A short shaft in a robot's wrist carries a bevel gear at one end and a spur gear at the other. It is assembled with its bearings on the bench, then put into an aluminium housing as a unit. Datum: the bevel's apex; z along the shaft toward the spur gear.

- Two ball bearings, 15 × 28 × 7 mm, start at z = 28 and z = 55. They slide in from the spur gear's end.
- Bevel gear: 38.8 mm across its teeth, with a 22 mm hub whose back is at z = 26. Spur gear: hub 26 mm from z = 70, teeth from z = 80.
- Housing: 40 mm bore, open from z = 25 to a seat at z = 66; two M4, 50 mm apart, square to the line to the next shaft.
- A shim of about 0.46 mm lies on the seat.
- The next shaft is 75 mm away. An 82 mm recess round it, z = 60 to 78, needs a sound wall beside it.
- Peak 10 N m at 3,000 rpm. 150 a year.

The bearings need a true, hard-wearing seat that can leave the aluminium housing as a unit. I turn the sleeve from C45 and grind the bore.

The spigot is 39.96 mm in diameter and runs from z = 26 to the shim, so it is guided for 40 mm. The bore is 28.02 mm, which lets the outer rings slide in with no press force on the balls. The first bearing stands against a shoulder with a 24 mm opening. A circlip behind the second, in a 29.4 mm groove, holds the set. The wall is 6 mm, or 5.3 mm at the groove.

The flange is 4.5 mm thick and ends at z = 71, well short of the spur gear's teeth. It is milled to 62 × 46 mm with round ends. A full 62 mm circle would leave only about 2.5 mm of housing beside the next shaft's recess; the flat sides leave over 10 mm. Two screws at the long ends hold it.

CAD program (CadQuery, mm):

```python
"""Lay sleeve."""

import cadquery as cq

PLAY = 0.04
SLIP = 0.02
SHIM = 0.46  # picked from sheet of 0.3 to 0.61 to set the mesh of a pair of mitres
LEAD, BREAK = 0.8, 0.5  # lead-in chamfers: of the spigot, of the bearings' bore
CLEARANCE = 4.5  # M4

BEARING_6902 = (15, 28, 7)
SEAT_6902 = BEARING_6902[1] + SLIP  # H7: the outer rings slide in, so no press bears on the balls
RELIEF_6902 = 24
CLIP_28_GROOVE, CLIP_28_SLOT = 29.4, 1.3  # DIN 472, for a bore
BEARING_YS = (28, 55)
SLEEVE_SPIGOT = 40
SLEEVE_START = 26
LAY_FLOOR = 66
LAY_FLANGE = (62, 46)
LAY_END = 71
CIRCLIP_Y = BEARING_YS[1] + BEARING_6902[2]
LAY_SCREW_CIRCLE = 50

# Spigot with its lead-in
spigot = (
    cq.Workplane("XY", origin=(0, 0, SLEEVE_START))
    .circle((SLEEVE_SPIGOT - PLAY) / 2)
    .extrude(LAY_FLOOR + SHIM - SLEEVE_START)
    .faces("<Z")
    .chamfer(LEAD)
)

flange = (
    cq.Workplane("XY", origin=(0, 0, LAY_FLOOR + SHIM))
    .slot2D(*LAY_FLANGE, angle=90)
    .extrude(LAY_END - LAY_FLOOR - SHIM)
)

# Bearings' bore, with the relief below it
sleeve = (
    spigot.union(flange)
    .copyWorkplane(cq.Workplane("XY", origin=(0, 0, LAY_END)))
    .circle(SEAT_6902 / 2)
    .cutBlind(BEARING_YS[0] - LAY_END)
    .copyWorkplane(cq.Workplane("XY", origin=(0, 0, LAY_END)))
    .circle(RELIEF_6902 / 2)
    .cutBlind(SLEEVE_START - LAY_END)
    .faces(">Z")
    .edges(cq.selectors.RadiusNthSelector(0))
    .chamfer(BREAK)
)

# Circlip groove
groove = cq.Workplane("XY", origin=(0, 0, CIRCLIP_Y)).circle(CLIP_28_GROOVE / 2).extrude(CLIP_28_SLOT)
sleeve = sleeve.cut(groove)

# The clearance holes, in the piece under the heads
screws = (
    cq.Workplane("XY", origin=(0, 0, LAY_FLOOR))
    .pushPoints([(0, LAY_SCREW_CIRCLE / 2), (0, -LAY_SCREW_CIRCLE / 2)])
    .circle(CLEARANCE / 2)
    .extrude(LAY_END - LAY_FLOOR)
)

result = sleeve.cut(screws)
```
